The home sensor of a slide is clamped to a T-slot in the side wall and has to be adjustable along it. We need the piece inside the slot that its screws pull on.

The slot's mouth is 3.4 high. Behind lips 1.3 thick it opens to 6.4 high and 3.6 deep, and all its corners are rounded 0.4. It is open at the ends only until the slide's end plates go on, so the piece has to go in before them. The sensor has two M3 screws, 19 apart, 8 long under the head, through ears 3.7 thick.

The sensor weighs a few grams, but it may get knocked. The fitter works from outside with one key, so nothing in the slot may turn with the screws. 500 a year, dry rooms.

One bar for both screws keeps their spacing and can't turn, where two loose nuts would have to be lined up by hand.

It is sawn from 6 x 3 bright flat bar in mild steel, 28 long, drilled, tapped and zinc plated. Standard bar fits the slot without milling to size: 6 high in 6.4, and 3 thick in 3.6, so it slides freely. Sharp long edges would touch the slot's inner roundings and hold it about 0.05 off the lips, even with the bar in the middle, and it can lie 0.2 higher or lower. So they are chamfered 0.4, as much as the roundings, which clears them wherever it lies. This is done on the whole bar, before sawing. In the middle it overlaps each lip by 1.3, but the rounding at the mouth and the chamfer take 0.4 each, so it bears flat over 0.5. Lying 0.2 to one side, it has 0.7 on one lip and 0.3 on the other, still plenty for a sensor.

The two M3 threads are 19 apart and go right through. The screws reach 8 - 3.7 - 1.3 = 3 mm past the lips, so they fill the thread and don't hit the slot's back. That gives six turns in steel, plenty for a sensor.

The part in CadQuery (millimetres):

```python
"""Nut bar. Lies behind the lips of the T-slot, and is drawn against them by the sensor's screws."""

import cadquery as cq

SENSOR_PITCH = 19
NUT_BAR = (3, 28, 6)
NUT_BAR_EDGE = 0.4  # chamfer on the long edges, as large as the slot's roundings

bar = (
    cq.Workplane("XY")
    .box(*NUT_BAR)
    .edges("|Y")
    .chamfer(NUT_BAR_EDGE)
)
screw_holes = (
    cq.Workplane("YZ")
    .pushPoints([(-SENSOR_PITCH / 2, 0), (SENSOR_PITCH / 2, 0)])
    .circle(3 / 2)
    .extrude(NUT_BAR[0], both=True)
)

result = bar.cut(screw_holes)
```
